- Holds a sliding instrument pole upright over a boat's well.
- Datum: the pole's axis, on the top face of two rails.
- Pole: 25 mm, vertical. A clamping saddle, 50 × 16 mm, works ahead of the pole and draws it aft by two M5 studs at ±16.5 mm, 20 mm up.
- Rails: a 1/4-20 stud stands 16 mm up from each at ±68 mm. Wing nuts on them sweep 30 mm and, with washers, stand about 20 mm high; they are turned by hand.
- Loads: 150 N sideways, 192 mm above the rails; 111 N down.
- Room: 44 mm ahead of the axis; 163.6 mm between the rails' upright legs.
- 150 a year, in river and brackish water.

Pole, saddle and hand nuts all have to fit in or through one piece, which suggests a hollow one. A stock 40 × 40 × 2 mm tube is 36 mm inside: the wing nuts turn with 3 mm to spare at each side, and the saddle slides in from the open end. At 163 mm long it reaches past both studs and just fits between the rails' legs.

The pole passes two walls 38 mm apart. The 150 N pull adds about 750 N on the upper one, or 15 MPa over 25 × 2 mm.

The pole's holes are 25.6 mm, set 0.3 mm forward, so their aft edges lie exactly on the pole. The saddle pulls it against both, and it stands square without play. They are milled with the other holes, which keeps them true to each other. The rail studs enter only the bottom wall, the M5 studs only the aft wall.

The model, in build123d:

```python
"""Mast block."""

from build123d import *

SIDES = (-1, 1)  # port, starboard
UNC_HOLE = 6.8
STUD_Y = 68
BLOCK, BLOCK_WALL, BLOCK_LENGTH = 40, 2, 163
POLE_D = 25
POLE_HOLE = POLE_D + 0.6
JAW_STUD_Y = 16.5
SADDLE_STUDS = [(s * JAW_STUD_Y, 0) for s in SIDES]


def box_tube(width, height, wall, length):
    """Rectangular tube along y, lying on z = 0."""
    with BuildPart() as tube:
        with BuildSketch(Plane.XZ), Locations((0, height / 2)):
            Rectangle(width, height)
            Rectangle(width - 2 * wall, height - 2 * wall, mode=Mode.SUBTRACT)
        extrude(amount=length / 2, both=True)
    return tube.part


def both_sides(y, z=0):
    return Locations(*[(0, s * y, z) for s in SIDES])


with BuildPart() as block:
    add(box_tube(BLOCK, BLOCK, BLOCK_WALL, BLOCK_LENGTH))
    with Locations(((POLE_D - POLE_HOLE) / 2, 0)):  # the pole bears on the holes' aft side
        Hole(POLE_HOLE / 2)
    with both_sides(STUD_Y):
        Hole(UNC_HOLE / 2, 2 * BLOCK_WALL)
    with Locations(*[(BLOCK / 2, y, BLOCK / 2) for y, _ in SADDLE_STUDS]):
        Cylinder(5.5 / 2, 4 * BLOCK_WALL, rotation=(0, 90, 0), mode=Mode.SUBTRACT)

result = block.part
```
